Fourteen of these rings go into each vacuum pump, 14,000 a year, to hold thin stator discs apart and true to the axis. Take the stator's underside as datum. Its rim is 1.1 mm thick and 119.9 mm across, in two halves, with a 0.25 mm chamfer on top; it rests on a 119.9 mm spigot that reaches 1.2 mm below the datum. The next stator lies at 3.6 mm and needs the same kind of spigot under it. Rotor blades sweep a 115 mm circle between the two, and the casing's bore is 123 mm. The pile is clamped with 12 kN. Gas that strays behind a ring must get back to the stage it came from.

Errors add up in a pile, so the ring has to be parallel and simple. It is turned from 6061-T6 tube, with skirt and spigot in one chucking, then slotted.

The skirt, 120 mm inside, drops over both stator halves and the spigot below, which centres everything. It ends 0.15 mm short of the spigot's foot, so the load passes only through the stator's rim. A step at 1.1 mm presses on that rim. The top repeats the 119.9 mm spigot, 1.2 mm high. The 116.2 mm bore leaves 0.6 mm round the blade tips, and the 122.8 mm outside slips into the casing.

Twenty-four slots, 8 mm wide, cut through the skirt and 0.5 mm above the stator's rim, so gas behind the ring returns to its own stage. They leave about 285 mm² of step, which carries 12 kN at roughly 42 MPa.

The part in build123d (millimetres):

```python
"""Lower spacer."""

from build123d import *

EASY = 0.05
ROWS = {"Lower": (1.1, 17, 47, 84), "Middle": (1.5, 22, 38, 72), "Upper": (2.2, 35, 24, 60)}
ROW_GAP = 0.7
SHROUD_R = 58.1
RIM_R = 60
PILE_R = 61.5
NEST_H, SKIRT_GAP, SKIRT_LEAD, PILE_PLAY = 1.2, 0.15, 0.3, 0.1  # each spacer's skirt sits over a spigot of the piece below
BLEEDS, BLEED_W, BLEED_H = 24, 8, 0.5       # slots that return the gas from behind each spacer to its own stage
HANGING = (Align.CENTER, Align.CENTER, Align.MAX)


def turned(profile):
    with BuildPart() as solid:
        with BuildSketch(Plane.XZ):
            with BuildLine():
                Polyline(profile, close=True)
            make_face()
        revolve(axis=Axis.Z)
    return solid.part


def ring(r0, r1, z0, z1):
    return turned([(r0, z0), (r1, z0), (r1, z1), (r0, z1)])


SKIRT_Z = SKIRT_GAP - NEST_H
SPACER_R = PILE_R - PILE_PLAY


def skirt(kind):
    """It drops over a stator's halves and the spigot under them, and its step grips their rim."""
    height = ROWS[kind][0]
    return [(RIM_R + SKIRT_LEAD, SKIRT_Z), (RIM_R, SKIRT_Z + SKIRT_LEAD), (RIM_R, height), (SHROUD_R, height)]


def spacer_rebate(kind):
    """Radii and heights of the cut that leaves a spacer's spigot."""
    top = 2 * (ROWS[kind][0] + ROW_GAP)
    return RIM_R - EASY, SPACER_R, top - NEST_H, top


def make_spacer(kind):
    top = spacer_rebate(kind)[-1]
    with BuildPart() as spacer:
        add(turned([*skirt(kind), (SHROUD_R, top), (SPACER_R, top), (SPACER_R, SKIRT_Z)]))
        add(ring(*spacer_rebate(kind)), mode=Mode.SUBTRACT)
        with Locations((0, 0, ROWS[kind][0] + BLEED_H)), PolarLocations(RIM_R, BLEEDS):
            Box(BLEED_W, BLEED_W, top, align=HANGING, mode=Mode.SUBTRACT)
    return spacer.part


result = [make_spacer(kind) for kind in ROWS if kind == 'Lower'][0]
```
